We need the long middle length of a hollow drive shaft inside a robot's forearm. It carries 37 N m at peak, in both directions, at up to 1,150 rpm.

Take the rear joint as zero. There a gear piece joins on, and at 535 mm a keyed end piece; both will be turned to suit your bore, reach 20 mm into it, and have a 44 mm hole through them. The joints are permanent, and the finished shaft is ground afterwards.

Another shaft, 40 mm across, turns inside yours at a different speed and must never touch it. At assembly a ball bearing with a 60 mm bore is slid over the whole shaft from its front end, so your part has to pass that. The space round it is dry and closed. 200 a year.

The torque is small, so the room decides: the tube must pass a 60 mm bore and clear a 40 mm shaft. A precision tube of 55 × 3 mm does both, with 2.5 mm to spare outside and 4.5 mm inside all round. At 37 N m its shear stress is only 37,000 / 12,090 = 3 N/mm².

The end pieces are welded on, so the steel is S355, which welds without preheating at this wall. Tube stock needs work only at its two ends; boring a solid bar of that length would waste most of it.

Both ends are ground inside to 49.4 mm, 22 mm deep, and faced square. That takes just 0.2 mm off the wall and gives the spigots a true seat before welding. The extra 2 mm of depth lets each spigot come up to its shoulder without touching the end of the ground seat.

The part in FreeCAD (millimetres):

```python
"""Outer shaft tube."""

import FreeCAD as App
import Part
from FreeCAD import Vector

EDGE = 0.5
SHAFT = {
    4: dict(d=55, wall=3, start=390, end=925),
    5: dict(d=40, wall=2.5, start=342, end=1145),
    6: dict(d=25, wall=2.5, start=317, end=1170),
}
SPIGOT = 20
TUBE_SKIM = 0.4


def tube_seat(axis):
    return SHAFT[axis]["d"] - 2 * SHAFT[axis]["wall"] + TUBE_SKIM


axis = 4

shaft, seat = SHAFT[axis], tube_seat(axis)
length, deep = shaft["end"] - shaft["start"], SPIGOT + 2

piece = Part.makeCylinder(shaft["d"] / 2, length)
piece = piece.cut(Part.makeCylinder((seat - TUBE_SKIM) / 2, length))
for z in (0, length - deep):
    piece = piece.cut(Part.makeCylinder(seat / 2, deep, Vector(0, 0, z)))

# Both rims of each end face are chamfered
rims = [e for e in piece.Edges
        if min(abs(e.CenterOfMass.z), abs(e.CenterOfMass.z - length)) < 1e-4]
piece = piece.makeChamfer(EDGE, rims)

result = piece
Part.show(result)
```
